- Carries the thin steel blade of a sumo robot at 30°, and passes blows from it to the base plate.
- Datum: x from the middle, y back from the blade's edge, z up from the floor.
- Blade: 99.8 wide, 0.4 thick, fixed with thin tape. Its underside rises at 30° from y 0, z 0. A round hole of 5.8 at x 0, 12.2 up the slope, is there to locate it; two slots, 6.2 along x and 5.6 up the slope, lie at x ±26, also 12.2 up, over the inner screws. The edge must be adjustable by a few tenths.
- Base plate: top at z 3, front edge at y 6. M2.5 screws come up through it at x/y ±26/11 (tips at z 6) and ±44/15 (tips at z 7).
- Two sensor boards, 7.6 wide, lie at x ±36, z 4 to 5, and reach forward to y 11.3.
- The cover's foot starts at y 19.6. The side walls stand on the base plate from y 18.5 back, at x ±40.5 to ±48.5.
- Loads: 5 N of rival on the blade, 50 N in a ram.
- Weight is welcome here, up to 40 g.
- 200 a year.

A solid steel wedge backs the thin blade over most of its width and adds about 35 g close to the floor. Mild steel also takes the M2.5 threads directly, which matters where the wedge is low. At 200 a year it is milled from bar: underside, outline and threads first, then the slope in tilted jaws.

The wedge is 97 wide and runs from y 6 to 18.5, where the side walls start, a millimetre short of the cover. Its front runs down to under half a millimetre, so the blade is supported as far forward as the base plate allows.

A boss of 5.4, 0.3 high, enters the blade's round hole with 0.2 of play a side. It stays below the blade's top face, and the play lets the edge be set on the floor. The inner screws' tips stand up to 0.2 out of the slope, within the blade's slots. Two countersinks in the slope, under these slots, are kept shallow, at 140°, so the inner screws still have at least 1.9 mm of thread. Nooks 9 wide and 2.3 high clear the sensor boards.

CAD program (build123d, mm):

```python
"""Blade seat."""

from math import cos, radians, sin, tan
from build123d import *

def step(point, angle, length):
    """The point (y, z) that lies length further on, at angle above the level."""
    return point[0] + length * cos(radians(angle)), point[1] + length * sin(radians(angle))


def both(*points):
    """Each point on the left and on the right."""
    return [(side * x, *rest) for x, *rest in points for side in SIDES]


SIDES = (-1, 1)
UP = (Align.CENTER, Align.CENTER, Align.MIN)
DOWN = (Align.CENTER, Align.CENTER, Align.MAX)
WIDTH = 97
FLOOR_GAP = 1
BASE_T = 2
BASE_Z = FLOOR_GAP + BASE_T
M25 = 2.5
BLADE_ANGLE = 30
BLADE_HOLE_AT = 12.2
BLADE_PITCH = 26
BLADE_MID = step((0, 0), BLADE_ANGLE, BLADE_HOLE_AT)
SEAT_FRONT, SEAT_BACK = 6, 18.5
PILOT_D, PILOT_H = 5.4, 0.3  # the boss in the blade's middle hole backs the tape; its play lets the edge be set on the floor
SEAT_SINK_D, SEAT_SINK_ANGLE = 6, 140  # the countersinks under the blade's outer holes; shallow, to leave the screws their thread
SEAT_SINK = SEAT_SINK_D / 2 / tan(radians(SEAT_SINK_ANGLE / 2))
SEAT_INNER = both((BLADE_PITCH, 11))
SEAT_OUTER = both((44, 15))
EDGE_AT = (36, 18.6)
NOOK_W, NOOK_FRONT, NOOK_H, NOOK_R = 9, 11, 2.3, 1.5  # under the blade seat, for the boards' front ends


def on_slope(point, angle, x=0):
    return Location((x, *point), (angle, 0, 0))


rise = tan(radians(BLADE_ANGLE))
with BuildPart() as seat:
    with BuildSketch(Plane.YZ):
        Polygon((SEAT_FRONT, BASE_Z), (SEAT_BACK, BASE_Z), (SEAT_BACK, SEAT_BACK * rise), (SEAT_FRONT, SEAT_FRONT * rise), align=None)
    extrude(amount=WIDTH / 2, both=True)
    with Locations(on_slope(BLADE_MID, BLADE_ANGLE)):
        Cylinder(PILOT_D / 2, PILOT_H, align=UP)
    with Locations(*SEAT_INNER, *SEAT_OUTER):  # tapped M2.5
        Cylinder(M25 / 2, SEAT_BACK, align=UP, mode=Mode.SUBTRACT)
    with Locations(*[on_slope(BLADE_MID, BLADE_ANGLE, x) for x, _ in SEAT_INNER]):
        Cone(0, SEAT_SINK_D / 2, SEAT_SINK, align=DOWN, mode=Mode.SUBTRACT)
    with BuildSketch(Plane.XY.offset(BASE_Z)):  # nooks for the edge sensors
        with Locations(*both((EDGE_AT[0], NOOK_FRONT))):
            RectangleRounded(NOOK_W, SEAT_BACK, NOOK_R, align=(Align.CENTER, Align.MIN))
    extrude(amount=NOOK_H, mode=Mode.SUBTRACT)

result = seat.part
```
